- Fills the nose of a toy drone between two headlamps and gives it its face: an open mesh, as on a car.
- Datum: floor z 0, middle plane x 0, nose toward −y; mm.
- The opening runs from z 37.5 to 45.6. The body's outline there passes (0, −58.4) and (±16.1, −56.9) at the bottom, (0, −61) and (±15.9, −59.3) at the top, then turns back along the corners, to (±24, −47.2) at the bottom and (±24.4, −47.7) at the top.
- Each lamp starts on its corner face: 1 behind the lower edge's turn at the bottom, and 5 behind that same turn at the top.
- Behind it, 1.4 screws stand upright at (±13.3, −52). Each draws two bosses of the body together, which leave a gap from z 38.4 to 39.5.
- It goes in from the front, after the lamps and before the body is closed.
- It takes knocks on landing. 300,000 a year.

The mesh decides the material. I want flat hexagons in five rows, 2.9 mm wide and 1.1 high, with webs of about 0.7 to 0.8 mm between them. PP flows into such webs and bends when the nose hits something, so the grille is moulded in PP, 0.9 mm thick at its lower edge and 1.2 mm at its upper. The rows have a pitch of 1.4 mm, with the middle of the lowest at z 38.75. That leaves 0.7 mm over the points of the top row and under those of the lowest, as much as the webs between the rows. A pitch of 1.55 mm would make all webs 0.8 mm, but the mesh would then fill 7.3 of the opening's 8.1 mm and leave a border of only 0.4 mm at each edge, too thin for the knocks.

The two screws behind it already clamp a 1.1 mm gap, so I use them. Two forks of that thickness reach back from the mesh, and their 1.6 mm slots are open to the rear. The grille slides in from the front round the screws' places and is clamped when the body closes, without glue or screws of its own.

All cells are cut straight along the nose's direction, so plain pins form them and no slide is needed. Only the two end cells of the lowest row need stepped pins, as a fork's root closes 1.2 mm of their width from behind. The ends wrap onto the corner faces and follow the lamps' slanted edges with a 0.1 mm gap. The sprue stands on the tip of a fork, where its scar is hidden.

CAD program (build123d, mm):

```python
"""Nose grille."""

import functools
import math
from build123d import *

PLATE = 1.1
RIB_DRAFT = 0.6
EASE = 0.7  # how softly the corners of an outline are rounded
SEAM = 0.1
CLEAR_D = 1.6
CHIN = 37.5
BROW = 45.6
RIM = [(0, -61), (15.9, -59.3), (24.4, -47.7), (26, -39.3), (28.6, -26), (29.2, -11.2), (20.1, -2.4), (20.1, 22)]
CHIN_LINE = [(0, -58.4), (16.1, -56.9), (24, -47.2), (25.8, -39.1), (28.4, -26), (29.1, -11.3), (20, -2.5), (20, 22)]
NOSE_SCREW, NOSE_SEAT, FORK_T = (13.3, -52), 38.4, 1.1
MESH_PITCH, MESH_CELL, MESH_ROWS, MESH_LOW = (3.7, 1.4), (2.9, 0.5, 1.1), 5, 38.75  # leaves a border of 0.7 at chin and brow
LAMP_FROM, LAMP_TO, LAMP_SLANT = 1.0, 12.8, 4.0  # along the corner facet
ADD, CUT, KEEP = Mode.ADD, Mode.SUBTRACT, Mode.INTERSECT


def slope(degrees):
    return math.tan(math.radians(degrees))


def flipped(points):
    return [(-p[0], *p[1:]) for p in points]


def both(half):
    """A whole outline from its left half."""
    return [*half, *flipped([p for p in half if p[0]][::-1])]


def oblong(x0, y0, x1, y1):
    return [(x0, y0), (x1, y0), (x1, y1), (x0, y1)]


def inset(points, by):
    """The outline with every side moved inward."""
    hand = math.copysign(1, sum(a[0] * b[1] - b[0] * a[1] for a, b in zip(points, points[1:] + points[:1])))
    moved = []
    for before, p, after in zip(points[-1:] + points[:-1], points, points[1:] + points[:1]):
        m, n = (Vector(a[1] - b[1], b[0] - a[0]).normalized() * hand for a, b in ((before, p), (p, after)))
        step = (m + n) * (by / (1 + m.dot(n)))
        moved.append((p[0] + step.X, p[1] + step.Y, *p[2:]))
    return moved


def level(points, z):
    return [(p[0], p[1], z) for p in points]


def loop(points, ease=0.0):
    """A closed wire through points in space; ease rounds the corners, one value or one for each."""
    points, edges, ends = [Vector(p) for p in points], [], []
    eases = ease if isinstance(ease, tuple) else [ease] * len(points)
    for before, p, after, e in zip(points[-1:] + points[:-1], points, points[1:] + points[:1], eases):
        a, b = before - p, after - p
        back = e / max((a.normalized() + b.normalized()).length / 2, 0.15)
        ends.append((p + a.normalized() * min(back, 0.4 * a.length), p, p + b.normalized() * min(back, 0.4 * b.length)))
    for corner, following, e in zip(ends, ends[1:] + ends[:1], eases):
        edges += [Edge.make_bezier(*corner)] * bool(e) + [Edge.make_line(corner[2], following[0])]
    return Wire(edges)


def pad(points, z0, z1, draft=RIB_DRAFT, mode=ADD, mirrored=False, ease=0.0, plane=Plane.XY):
    """An outline drawn from z0 to z1, narrowing by draft."""
    for outline in (points, flipped(points))[: 1 + mirrored]:
        start = plane * Face(loop(level(outline, z0), ease))
        if draft:
            loft([start, plane * Face(loop(level(inset(outline, abs(z1 - z0) * slope(draft)), z1), ease))], ruled=True, mode=mode)
        else:
            extrude(start, abs(z1 - z0), dir=plane.z_dir * (z1 - z0), mode=mode)


def lamp_plane():
    """The left corner facet of the nose: x along it to the rear, y up from the floor, z outward."""
    a, b = (Vector(p) for p in CHIN_LINE[1:3])
    return Plane(a, x_dir=b - a, z_dir=(b - a).cross(Vector(0, 0, 1)))


@functools.cache
def nose_band(wall=0.0):
    """The nose between chin and brow."""
    reach = 0.5 * bool(wall)
    rows = [(CHIN - reach, CHIN_LINE), (BROW + reach, RIM)]
    return Solid.make_loft([loop(level(inset(both(half), wall + 0.1), z), EASE) for z, half in rows], ruled=True)


def lamp_outline(grow=0.0):
    return inset([(LAMP_FROM, CHIN), (LAMP_TO, CHIN), (LAMP_TO, BROW), (LAMP_FROM + LAMP_SLANT, BROW)], -grow)


(across, up), (wide, low, high) = MESH_PITCH, MESH_CELL
cells = [(across * (k + row % 2 / 2), MESH_LOW + row * up) for row in range(MESH_ROWS) for k in range(-5, 5)]
with BuildPart() as side:
    pad(lamp_outline(SEAM)[:1] + [(30, CHIN - SEAM), (30, BROW + SEAM)] + lamp_outline(SEAM)[3:], -6, 6, 0, plane=lamp_plane())
with BuildPart() as forks:
    # two forks that the nose screws clamp between the shells
    x, y = NOSE_SCREW
    pad([(x - 1.95, y - 7), (x + 1.95, y - 7), (x + 1.85, y + 1.7), (x - 1.85, y + 1.7)], NOSE_SEAT, NOSE_SEAT + FORK_T, 0, mirrored=True)
    pad(oblong(x - CLEAR_D / 2, y - CLEAR_D / 2, x + CLEAR_D / 2, y + 3), NOSE_SEAT - 1, NOSE_SEAT + 2, 0, CUT, mirrored=True)
    add(nose_band(PLATE / 4), mode=KEEP)
with BuildPart() as grille:
    add(nose_band())
    add(nose_band(PLATE), mode=CUT)
    pad(oblong(-40, CHIN_LINE[2][1] - 3, 40, 40), CHIN - 1, BROW + 1, 0, CUT)
    add([side.part, side.part.mirror(Plane.YZ)], mode=CUT)
    with BuildSketch(Plane.XZ.offset(50)):
        with Locations(*[(x, z) for x, z in cells if abs(x) < 14 + 0.45 * (z - MESH_LOW)]):
            Polygon(*both([(0, -high / 2), (wide / 2, -low / 2), (wide / 2, low / 2), (0, high / 2)]))
    extrude(amount=15, mode=CUT)
    add(forks.part)

result = grille.part
```
